Three upright crankshafts in an orbital shaker each turn in a pair of 6204 bearings (20 x 47 x 14 mm), and this part holds such a pair on a steel drive plate; 1,800 are needed a year. Heights count from the plate's top: the bearings rest there on the rim of a 40 mm hole, the shaft is 26 mm across from 28 mm up and runs in a 26 x 40 x 5 mm seal, the crank's web turns at 37 mm, and a spill cover 1.5 mm thick lies at 25 mm with a rubber grommet of 57 mm bore that must seal on this part, below the shaft seal. Three countersunk M6 screws come up through the plate, evenly spaced on a 71 mm circle, the worst load is 310 N sideways, turning with the shaft 82 mm up, and the drive may reach 60 °C.

The load stands high above two bearings whose middles are only 14 mm apart. The upper one takes 310 x (82 - 7) / 14 = 1,660 N, so the seat must be true and stay tight.

I turn the part from 6061-T6. Foot and seat are cut in one chucking, which sets the shaft square to the plate. The seat is 46.97 mm, 0.03 mm under the bearing. Over 40 K aluminium outgrows the steel ring by about 0.022 mm, so at nominal size 0.008 mm of the press fit is left when warm. That isn't enough for every bearing: a 6204's outer ring may be 0.011 mm under 47 mm, and is then 0.003 mm loose at 60 °C, or more if the seat is cut large, and creeps round under the turning load. I therefore have both outer rings set in the seat with bearing retaining compound as they are pressed in. It is spread thinly, so that none gets into the bearings, and cures before the drive runs. Worn bearings then need heat and a puller to come out.

The seat is 28 mm deep and open at the foot. The bearings go in from below and are held between the plate and an inner lip, without a circlip. The lip's 40 mm bore also takes the shaft seal.

Outside, the body is 58 mm across, so the grommet is stretched by 1 mm, and a chamfer leads it on. At 35 mm high it clears the web by 2 mm and lifts the seal above the cover. The 84 mm flange is 10 mm thick, for the M6 threads.

The model, in CadQuery, still has plain 6 mm holes where the M6 threads belong:

```python
"""Housing. Holds two 6204 bearings between its lip and the drive plate, under a shaft seal."""

import cadquery as cq

RACE = 47
RING_W = 14
HOUSING_H = 35
HOUSING_D = 58
FLANGE_D = 84
FLANGE_H = 10
LIP_D = 40
HOUSING_PCD = 71

# (radius, z) points
HOUSING_OUT = [
    (HOUSING_D / 2 - 1, HOUSING_H),
    (HOUSING_D / 2, HOUSING_H - 1),
    (HOUSING_D / 2, FLANGE_H),
    (FLANGE_D / 2, FLANGE_H),
    (FLANGE_D / 2, 0),
]
RACE_SEAT = RACE - 0.03  # both outer rings are pressed in with bearing retaining compound
HOUSING_IN = [
    (RACE / 2 + 0.5, 0),
    (RACE_SEAT / 2, 0.5),
    (RACE_SEAT / 2, 2 * RING_W),
    (LIP_D / 2, 2 * RING_W),
    (LIP_D / 2, HOUSING_H),
]

body = (
    cq.Workplane("XZ")
    .polyline(HOUSING_OUT + HOUSING_IN)
    .close()
    .revolve(360, (0, 0, 0), (0, 1, 0))
)

bolt_holes = (
    cq.Workplane("XY")
    .polarArray(HOUSING_PCD / 2, 90, 360, 3)
    .circle(6 / 2)
    .extrude(HOUSING_H)
)

result = body.cut(bolt_holes)
```
